Between a motor's shaft and its encoder sits a loose piece that passes on the angle but not the misalignment. Design that piece.

1. Two hubs face each other, 4.6 mm apart, set at a right angle to one another.
2. Each hub has two opposite steel dogs, 3.0 and 4.4 mm wide and 2.7 high, from radius 9 to 13 mm.
3. The shafts lie a few hundredths of a millimetre out of line. Shifting the piece may load the encoder's small bearings with 10 N at most.
4. No lost motion at 0.015 N m, the most the encoder takes.
5. It must float endways, and must not fit at a wrong angle, even turned over.
6. Up to 3000 rpm, about 100 °C, greased.
7. It turns in a 38 mm bore.
8. 20,000 a year.

Play is the main problem: a plain slot needs clearance to slide. Here each slot has one rigid flank and, opposite, a moulded spring finger that presses the dog onto it.

The finger is 0.9 mm thick, 3.6 deep and 6.2 long to its pad, and is bent by 0.1. With PPS-GF40 at 14 GPa it pushes with about 3.9 N. Two of them hold 2 × 3.9 × 11.2 = 87 N mm, nearly six times the need, so the material may lose half its stiffness when hot. Friction on both sides of two dogs, at 0.15 to 0.3, makes 2 to 5 N to shift it.

The disc is 26 mm across and 3.6 thick, which leaves 1 mm of float. A ledge 0.8 thick closes each slot at one face, so a dog enters from one side only. The two slot widths settle the angle.

The slots have no draft, so the mould's halves shut off on upright faces. Wear there is to be watched.

The part in OpenSCAD (millimetres):

```openscad
// Coupling slider. Both faces are alike: the encoder's slots are the motor's, turned over about a diagonal.

$fn = 192;
eps = 0.01;

COUPLING_D = 26;
DOG_W = [3, 4.4];
SLIDER_T = 3.6;
SLIDER_BORE = 5;
SLOT_ROOT = 5;
// each slot takes its dog from one face only, so the slider can't be turned over to a wrong angle
LEDGE_W = 2;
LEDGE_T = 0.8;
FINGER_T = 0.9;
FINGER_GAP = 0.3;
FINGER_SLIT = 1;
FINGER_PAD_AT = 11.2;
FINGER_PAD_R = 0.6;
FINGER_PRESS = 0.1;

rim = COUPLING_D / 2 + 1;

// A slot's outline from its root out past the rim, between y = low and y = high, with both root corners rounded.
module outline(low, high, r_low, r_high) {
    hull() {
        translate([SLOT_ROOT + r_low, low + r_low]) circle(r_low);
        translate([SLOT_ROOT + r_high, high - r_high]) circle(r_high);
        translate([rim - 1, low]) square([1, high - low]);
    }
}

// One slot along +x, for a dog of the given width.
module slot(width) {
    flank = width / 2;
    finger = -width / 2 - FINGER_GAP;
    slit = finger - FINGER_T;

    difference() {
        translate([0, 0, -eps])
            linear_extrude(SLIDER_T + 2 * eps)
                difference() {
                    union() {
                        outline(finger, flank, 0.5, 0.8);
                        outline(slit - FINGER_SLIT, slit, 0.45, 0.45);
                    }
                    translate([FINGER_PAD_AT, FINGER_PRESS - flank - FINGER_PAD_R])
                        circle(FINGER_PAD_R);
                }
        // ledge
        translate([SLOT_ROOT - eps, flank - LEDGE_W, -2 * eps])
            cube([rim - SLOT_ROOT + 2 * eps, LEDGE_W + eps, LEDGE_T + 2 * eps]);
    }
}

// The two slots along x, which take the motor's dogs from above: a rigid flank with its ledge at +y, and a spring finger at -y.
module slider_slots() {
    mirror([1, 0, 0]) slot(DOG_W[0]);
    slot(DOG_W[1]);
}

difference() {
    cylinder(d = COUPLING_D, h = SLIDER_T);
    translate([0, 0, -eps]) cylinder(d = SLIDER_BORE, h = SLIDER_T + 2 * eps);
    slider_slots();
    translate([0, 0, SLIDER_T]) rotate([180, 0, 0]) rotate([0, 0, 90]) slider_slots();
}
```
